This lid closes a lithium battery pack that hikers push into a belt cradle; 10,000 are needed a year. Measured from the pack's foot (y), centre line (x) and back (z), the pack is 58 × 125 × 21.2 mm. It divides at z = 12.6, where the lid is joined tight and for good to a case with 1.2 mm walls. Six cells, 18.3 × 50 mm and 33 g each and glued to the case, lie across it at z = 10.6, from y = 21.5 to 114 in steps of 18.5. An 18 mm wide socket at the foot ends flush with the seam. The bay is 50 mm deep, with 0.1 mm of play a side at its floor and 0.6 just below its mouth. A channel in the bay's front, 1.8 mm wide and 3.3 deep at x = 24.5, must admit the pack one way only. A latch's catch, 7 × 3.2 mm, reaches 1.2 mm into the front at y = 10. The pack breathes at x = -17, y = 8, through a 6 mm membrane. Expect drops and rain.

Lithium cells call for a flame-retardant shell that survives drops and can be welded, so the lid is moulded in PC-ABS V0. Its walls are 1.2 mm, like the case's.

Two inner ribs are scooped to the cells' radius and keep them from rattling. Six tongues reach 1.5 mm past the seam and locate the lid in the case for welding. On a flat seam an ultrasonic weld has no ridge to melt first and can't be relied on to close tight, so a ridge 0.4 mm wide and 0.35 mm high runs along the middle of the wall. It breaks off for 20 mm over the socket, where sealant must close the seam.

The outside serves the bay. A bevel 4 mm long and 1.7 mm deep leads the foot in. Pads 0.45 mm high at y = 43.5 take up the play near the mouth. A rib 1.2 mm wide and 3 mm high runs in the channel, so a pack turned back to front does not enter. Nor does one put in upside down, since the rib is 123 mm long and ends 1.6 mm short of the pack's top. A rib only as long as the bay is deep, 50 mm, would then stay some 25 mm above the bay's mouth and let the pack in.

The catch's notch is 1.5 mm deep, with 0.2 mm of play under the catch. The wall is carried round behind it, so the pack stays closed there. A 1.5 mm hole, covered by the membrane from inside, lets the pack breathe. It is no relief for a failing cell, which can give off litres of gas within seconds: even without its membrane the hole passes only some 0.2 litres a second at 0.2 bar, so with that alone the tight shell would burst. The lid therefore takes a rubber umbrella valve, 12 mm across, over six 2.1 mm holes round its 3 mm stem. Their 21 mm² of passage let out some 2 litres a second at that pressure. The valve is pulled in by its stem before the lid is welded. It sits at x = -21, y = 86.25, above the bay, between two cells and outside the inner ribs. Midway between the ribs it would be starved, since they narrow the gap between the cells to some 4.6 mm² on each side. Venting a cell in a closed pack must prove it.

The model, in build123d:

```python
"""Battery lid."""

import functools
import math
from build123d import *

CELL_D = 18.3
CELL_PITCH = 18.5
CELLS = 6
FIRST_CELL = 21.5
PACK_W, PACK_L, PACK_T, PACK_SEAM, PACK_WALL, PACK_BEVEL = 58, 125, 21.2, 12.6, 1.2, (4, 1.7)
RIDGE_W, RIDGE_H, RIDGE_GAP = 0.4, 0.35, 20  # on the seam; the gap is over the socket
KEY_X, KEY_W, KEY_H, KEY_L = 24.5, 1.2, 3, 123  # a rib on the lid, which lets a pack into its bay one way only
GUIDE_X, GUIDE_Y, GUIDE_L, GUIDE_H = 18, 43.5, 7, 0.45  # pads that take up a bay's draft at its mouth
VENT = (-17, 8)
VENT_D = 1.5
VALVE = (-21, 86.25)  # an umbrella valve, 12 across, which lets out a failing cell's gas; it lies over the gap between two cells
VALVE_STEM_D, VALVE_HOLE_D, VALVE_HOLE_R, VALVE_HOLES = 3, 2.1, 3.8, 6
LATCH_Y = 28
CATCH_Y, CATCH_W, CATCH_T, CATCH_BITE, CATCH_PLAY, CATCH_SLOPE = -18, 7, 3.2, 1.2, 0.2, 0.35  # from the pivot; its underside slopes as its path does


def rounded_box(width, depth, corner, levels, at=(0, 0)):
    """A drafted box through levels (z, how far its sides stand in)."""
    with BuildPart() as box:
        for z, inset in levels:
            with BuildSketch(Plane.XY.offset(z)):
                with Locations(at):
                    RectangleRounded(width - 2 * inset, depth - 2 * inset, max(corner - inset, 0.3))
        loft(ruled=True)
    return box.part


CELL_YS = [FIRST_CELL + k * CELL_PITCH for k in range(CELLS)]


def foot_bevel(floor, more=0.0):
    """What is cut from a pack's foot to lead it into its bay; more moves it into the wall."""
    way, (run, rise) = math.copysign(1, PACK_SEAM - floor), PACK_BEVEL
    corners = [(-run, floor + way * (2 * rise + more)), (2 * run, floor + way * (more - rise)), (-run, floor - way * rise)]
    return Solid.extrude(Face(Wire.make_polygon([(-PACK_W, y, z) for y, z in corners])), (2 * PACK_W, 0, 0))


def pack_half(floor, rib_top):
    """A tray from that outer face to the seam, with two ribs that cradle the cells."""
    way, middle = math.copysign(1, PACK_SEAM - floor), (0, PACK_L / 2)
    with BuildPart() as ribs:
        for x in (-15, 15):
            add(rounded_box(1, CELLS * CELL_PITCH - 4, 0.4, [(floor + way, 0), (rib_top, 0.06)], at=(x, sum(CELL_YS) / CELLS)))
        with BuildSketch(Plane.YZ):
            with Locations(*[(y, PACK_T / 2) for y in CELL_YS]):
                Circle(CELL_D / 2 + 0.03)
        extrude(amount=PACK_W, both=True, mode=Mode.SUBTRACT)
    with BuildPart() as room:
        add(rounded_box(PACK_W, PACK_L, 3.5, [(floor + way * PACK_WALL, PACK_WALL + 0.2), (PACK_SEAM + way, PACK_WALL)], at=middle))
        add(foot_bevel(floor, PACK_WALL + 0.1), mode=Mode.SUBTRACT)
    with BuildPart() as half:
        add(rounded_box(PACK_W, PACK_L, 3.5, [(floor, 1), (floor + way * 0.8, 0.22), (PACK_SEAM, 0)], at=middle))
        add([rounded_box(5, GUIDE_L + 2, 1.5, [(floor, 0), (floor - way * GUIDE_H, 1)], at=(x, GUIDE_Y)) for x in (-GUIDE_X, GUIDE_X)])
        add(rounded_box(PACK_W + 2 * GUIDE_H, GUIDE_L, 1.5, [(PACK_SEAM - way * 6, GUIDE_H + 0.3), (PACK_SEAM, 0)], at=(0, GUIDE_Y)))
        add([foot_bevel(floor), room.part], mode=Mode.SUBTRACT)
        add(ribs.part)
    return half.part


def catch_notch(more=0.0):
    """Takes the latch's catch; more grows it into its wall."""
    deep, low = CATCH_BITE + 0.3 + more, LATCH_Y + CATCH_Y - CATCH_T / 2 - CATCH_PLAY - more
    with BuildPart() as notch:
        for z, start, inset in ((PACK_T - deep, low + CATCH_SLOPE * deep, 0.05), (PACK_T, low, 0)):
            with BuildSketch(Plane.XY.offset(z)):
                with Locations((0, start)):
                    RectangleRounded(CATCH_W + 1 + 2 * (more - inset), LATCH_Y + CATCH_Y + CATCH_T / 2 + more - inset - start, 0.5 + more, align=(Align.CENTER, Align.MIN))
        loft(ruled=True)
    return notch.part


def seam_ridge():
    """Melts first when the lid is welded on. It breaks off over the socket, where sealant closes the seam."""
    with BuildPart() as ridge:
        for side, mode in ((-1, Mode.ADD), (1, Mode.SUBTRACT)):
            root, tip = [(PACK_WALL + side * wide) / 2 for wide in (RIDGE_W, 0.05)]
            add(rounded_box(PACK_W, PACK_L, 3.5, [(PACK_SEAM + 0.2, root), (PACK_SEAM, root), (PACK_SEAM - RIDGE_H, tip)], at=(0, PACK_L / 2)), mode=mode)
        with Locations((0, 0, PACK_SEAM)):
            Box(RIDGE_GAP, 4, 2, mode=Mode.SUBTRACT)
    return ridge.part


@functools.cache
def make_battery_lid():
    with BuildPart() as key:
        add(rounded_box(KEY_W, KEY_L, 0.5, [(PACK_T - 2.2, -0.05), (PACK_T + KEY_H, 0.05)], at=(KEY_X, KEY_L / 2 + 0.4)))
        with Locations((KEY_X, PACK_BEVEL[0] - 1.5, PACK_T - 0.9)):
            Box(4, 2 * KEY_L, 4, align=(Align.CENTER, Align.MIN, Align.MAX), mode=Mode.SUBTRACT)
    with BuildPart() as lid:
        add(pack_half(PACK_T, PACK_T - 6))
        for y in (34, 68, 102):  # tongues that locate it in the case for welding
            for hand in (-1, 1):
                add(rounded_box(1.6, 10, 0.4, [(PACK_SEAM, 0), (PACK_T - 1, -0.1)], at=(hand * (PACK_W / 2 - PACK_WALL - 0.3), y)))
                add(rounded_box(1, 9, 0.4, [(PACK_SEAM - 1.5, 0.03), (PACK_SEAM, 0)], at=(hand * (PACK_W / 2 - PACK_WALL - 0.58), y)))
        add(catch_notch(PACK_WALL))
        add(catch_notch(), mode=Mode.SUBTRACT)
        add(key.part)
        add(seam_ridge())
        with Locations((*VENT, PACK_T)):
            Hole(VENT_D / 2, depth=2)
        with Locations((*VALVE, PACK_T)):
            Hole(VALVE_STEM_D / 2, depth=2)
            with PolarLocations(VALVE_HOLE_R, VALVE_HOLES):
                Hole(VALVE_HOLE_D / 2, depth=2)
    return lid.part


result = make_battery_lid()
```
